- Each front foot of a scissor stack rolls along the chassis on a roller. This pin is the roller's axle, carried by a fork.
- From the fork's outboard face: two 6 mm flanges with 20.25 mm holes reach 62.4 mm inboard, and a spacer tube with a 22 mm bore fills the space between them.
- The roller, 25 mm wide with a dry bush of 20 mm bore, runs just outboard of the fork.
- At its nearest, a fixed wall stands 35 mm outboard of the fork's face; 20 mm is free inboard.
- A fixed lip over the roller keeps it down along its way; where it stands with the stack lowered, a bolted cover does so instead.
- Roller load: 10 kN (estimate), rolling 1.0 m in each direction per lift.
- The roller must be replaceable with hand tools.
- 4,000 a year.

The roller overhangs the fork, so the pin works as a short cantilever. From the middle of the roller to the middle of the near flange is 16 mm: 10,000 × 16 / 780 mm³ = 205 MPa. Tempered 42CrMo4, with a yield of 750 MPa, carries that easily. It also takes the hardened, ground surface that the dry bush runs on. Zinc plating protects it.

It is a turned pin, 19.95 mm in diameter. A head 30 mm across and 4 mm thick keeps the roller on and ends 30 mm from the fork, 5 mm short of the wall. The grip is 88.4 mm: fork, roller and 1 mm of running play. Just beyond it a groove takes a standard 20 mm circlip, so pliers are enough to free the pin, once the stack is lowered, the cover over the roller unbolted and the fork lifted clear of the wall.

Nothing keys the pin against turning; the bush is meant to turn on it.

The part in CadQuery (millimetres):

```python
"""Base pin. The head's underside is on z = 0, 26 mm outboard of the fork's face; the shank runs inboard, toward -z."""

import cadquery as cq

ARM_W = 50
FORK_T = 6
WELD_PLAY = 0.4  # round what is slipped over or through another piece and welded; a fixture sets forks and bosses to 0.5
FORK_W = ARM_W + WELD_PLAY + 2 * FORK_T
PIN_D = 20
PIN_PLAY = 0.05
ROLLER_W = 25
ROLLER_GRIP = FORK_W + ROLLER_W + 1
CLIPS = {20: (19, 1.2, 2.6, 4, 2, 3.6), 30: (28.6, 1.5, 3.5, 5, 2, 4.2)}  # DIN 471: groove, thickness, back, lugs, holes, gap
CLIP_PLAY = 0.8  # outlasts the width of a welded fork


def turned(*corners):
    """Revolved about z, from corners (radius, z)."""
    return cq.Workplane("XZ").polyline(corners).close().revolve(360, (0, 0, 0), (0, 1, 0))


def groove(d, r, top):
    """Corners of a circlip's groove in a shaft of radius r, going up to its upper wall."""
    floor, width = CLIPS[d][0] / 2, CLIPS[d][1] + 0.1
    return (r, top - width), (floor, top - width), (floor, top), (r, top)


d = PIN_D
grip = ROLLER_GRIP
head = 4

r, rim, length = (d - PIN_PLAY) / 2, 1.5 * d / 2, grip + 2 + d / 4

result = turned(
    (0, -length),
    (r - 1.5, -length),
    (r, 1.5 - length),
    *groove(d, r, -grip - CLIP_PLAY),
    (r, 0),
    (rim, 0),
    (rim, head - 1),
    (rim - 1, head),
    (0, head),
)
```
